Inside a sealed battery pack, something must keep four lithium cells off the protection board behind them. The cells lie in two rows, 21.2 mm thick and centred 10.9 mm each side of the middle. The board's face is 7 mm beyond their ends. The room is an oval of 44 x 22.2 mm, with a rib 5.6 mm wide that comes down from the top to 6.7 mm above the centre. Terminals 12 mm across are welded on the cells' ends, and their leads have to reach the board through the middle. In a 50 g knock the four cells, 69 g each, push with 135 N. It can get to 60 °C, and hotter if a cell fails. Two packs a vehicle make 2,000 a year.

A plain ring, 7 mm long, follows the wall of the room and leaves the middle open for terminals and leads. It touches live cells, so it has to insulate and resist flame: polycarbonate of V0 grade, moulded.

The ring bears on the outer 1.1 mm of the cells' ends and stays over 3 mm clear of the terminals. Its wall is 1.45 mm at the cells and 1.15 mm at the board; the difference is draft, so a simple two-part mould releases it. At the thin end 135 N spreads over about 130 mm², or 1 MPa.

It clears the case by 0.2 mm at the cells and 0.35 mm at the board. The wall also runs round the case's rib, so the ring can't turn and goes in only one way up.

The model, in FreeCAD:

```python
"""Cell spacer."""

import math

import FreeCAD as App
import Part
from FreeCAD import Vector

PCB = 1.6
CASE_LENGTH = 172
CASE_ROOM, CASE_RIB = (44, 22.2), (5.6, 6.7)  # takes two cells of the largest size, 21.7, in their sleeve
PACK_SPIGOT = 10
CELL_LENGTH = 70.2
TAB_T = 0.2
TAB_FOLD_R = 0.2
TAB_H = 2 * (TAB_T + TAB_FOLD_R)
PAD_FITTED = 2
CELL_Z = [PACK_SPIGOT + PAD_FITTED + TAB_T + k * (CELL_LENGTH + TAB_H) for k in (0, 1)]
CELLS_END, PACK_BOARD_Z = CELL_Z[1] + CELL_LENGTH, CASE_LENGTH - PACK_SPIGOT - PCB


def case_room(z, inset=0.0):
    r = CASE_ROOM[1] / 2 - inset
    c = (CASE_ROOM[0] - CASE_ROOM[1]) / 2
    rib_x = CASE_RIB[0] / 2 + inset
    rib_y = CASE_RIB[1] - inset
    rib_r = 1.6 + inset
    arc_x, arc_y = rib_x - rib_r, rib_y + rib_r
    d = rib_r * math.sqrt(0.5)

    def line(a, b):
        return Part.LineSegment(Vector(*a, z), Vector(*b, z)).toShape()

    def arc(a, b, c):
        return Part.Arc(Vector(*a, z), Vector(*b, z), Vector(*c, z)).toShape()

    return Part.Wire([
        line((-c, -r), (c, -r)),
        arc((c, -r), (c + r, 0), (c, r)),
        line((c, r), (rib_x, r)),
        line((rib_x, r), (rib_x, arc_y)),
        arc((rib_x, arc_y), (arc_x + d, arc_y - d), (arc_x, rib_y)),
        line((arc_x, rib_y), (-arc_x, rib_y)),
        arc((-arc_x, rib_y), (-arc_x - d, arc_y - d), (-rib_x, arc_y)),
        line((-rib_x, arc_y), (-rib_x, r)),
        line((-rib_x, r), (-c, r)),
        arc((-c, r), (-c - r, 0), (-c, -r)),
    ])


spacer = Part.makeLoft([case_room(0, 0.2), case_room(PACK_BOARD_Z - CELLS_END, 0.35)], True, True)
spacer = spacer.cut(Part.makeLoft([case_room(0, 1.65), case_room(PACK_BOARD_Z - CELLS_END, 1.5)], True, True))

result = spacer
Part.show(result)
```
